A motor controller rides on top of each arm of a drone, and this part clamps it there. Take the arm tube's axis as x, z up, with the origin at the middle of the controller's cable opening.

The tube is 30 mm outside with a 1 mm wall. Its top has a slot 30 mm long and 14 wide with round ends, centred on the origin, and a plastic liner of 29.8 x 13.8 mm passes from the controller down into it. The controller's flat base lies at z 20 and has M3 screws at (±17, ±13) that reach up to 6 mm below that face. It weighs about 0.2 kg with its cover. The part is slid along the tube from its end and must then hold without marring the thin wall. Pesticide mist and vibration; 1,200 pieces a year.

Seen along the tube, this part has the same outline from end to end: a ring, a flat top and a jaw. At 1,200 a year that pays for a die, so I cut 46 mm lengths from a 6063-T6 extrusion, then mill, drill and anodise them.

The ring is 36 mm round a 30 mm bore. The top is a 34 mm wide flat at z 20. Beside the tube it is deep enough for M3 holes of 9 mm, which end 0.9 mm short of the bore.

Underneath, a 2 mm slit splits a 14 mm wide jaw, and one M3 screw at z −20 closes it. The whole bore wraps the tube, so the grip is spread over 46 mm and doesn't dent the 1 mm wall. Opened, it slides on freely.

The 30 x 14 mm slot is repeated through the top. The liner in it keys controller, saddle and tube together, so the clamp needn't resist turning alone.

CAD program (CadQuery, mm):

```python
"""Saddle."""

import math

import cadquery as cq

SIDES = (-1, 1)
CLEAR = {2.5: 2.8, 3: 3.2, 4: 4.3, 5: 5.5}  # clearance hole for each screw
LEAD_IN = 0.5


def four(x, y):
    return [(-x, -y), (x, -y), (x, y), (-x, y)]


TUBE_D = 30
SOCKET_D = 36
JAW_W = 14
JAW_LOW = -24
JAW_SCREW_Z = -20
SLIT = 2
WIRE_SLOT_L = 30
WIRE_SLOT_W = 14
ESC_Z = 20
SADDLE_L, SADDLE_SCREWS, SADDLE_TAP = 46, four(17, 13), 9


def drill(at, along, d, depth):
    """A hole from a point, as a tool to cut with."""
    return cq.Workplane(
        obj=cq.Solid.makeCylinder(d / 2, depth, cq.Vector(*at), cq.Vector(*along))
    )


def countersink(at, along, d):
    """The lead-in of a bore."""
    return cq.Workplane(
        obj=cq.Solid.makeCone(
            d / 2 + LEAD_IN, d / 2 - LEAD_IN, 2 * LEAD_IN, cq.Vector(*at), cq.Vector(*along)
        )
    )


def pinch(body, x, z, size):
    """Across a slit jaw: clear on the -y side, tapped beyond the slit."""
    body = body.cut(drill((x, 0, z), (0, -1, 0), CLEAR[size], JAW_W))
    return body.cut(drill((x, 0, z), (0, 1, 0), size, JAW_W))


def saddle_section():
    r = SOCKET_D / 2
    top = r - 1
    jaw = JAW_W / 2
    top_z = math.sqrt(r**2 - top**2)  # where the socket meets the flat sides
    jaw_z = -math.sqrt(r**2 - jaw**2)  # where the socket meets the jaw
    return (
        cq.Workplane("YZ")
        .workplane(offset=-SADDLE_L / 2)
        .moveTo(-top, ESC_Z)
        .lineTo(top, ESC_Z)
        .lineTo(top, top_z)
        .threePointArc((r, 0), (jaw, jaw_z))
        .lineTo(jaw, JAW_LOW)
        .lineTo(-jaw, JAW_LOW)
        .lineTo(-jaw, jaw_z)
        .threePointArc((-r, 0), (-top, top_z))
        .close()
    )


saddle = saddle_section().extrude(SADDLE_L).edges("|X").fillet(1)
saddle = saddle.cut(drill((-SADDLE_L, 0, 0), (1, 0, 0), TUBE_D, 2 * SADDLE_L))
for side in SIDES:
    saddle = saddle.cut(countersink((side * SADDLE_L / 2, 0, 0), (-side, 0, 0), TUBE_D))
saddle = saddle.cut(
    cq.Workplane(origin=(0, 0, JAW_LOW)).box(
        SADDLE_L, SLIT, -JAW_LOW, centered=(True, True, False)
    )
)
saddle = saddle.cut(cq.Workplane().slot2D(WIRE_SLOT_L, WIRE_SLOT_W).extrude(ESC_Z))
for x, y in SADDLE_SCREWS:
    saddle = saddle.cut(drill((x, y, ESC_Z), (0, 0, -1), 3, SADDLE_TAP))
saddle = pinch(saddle, 0, JAW_SCREW_Z, 3)

result = saddle
```
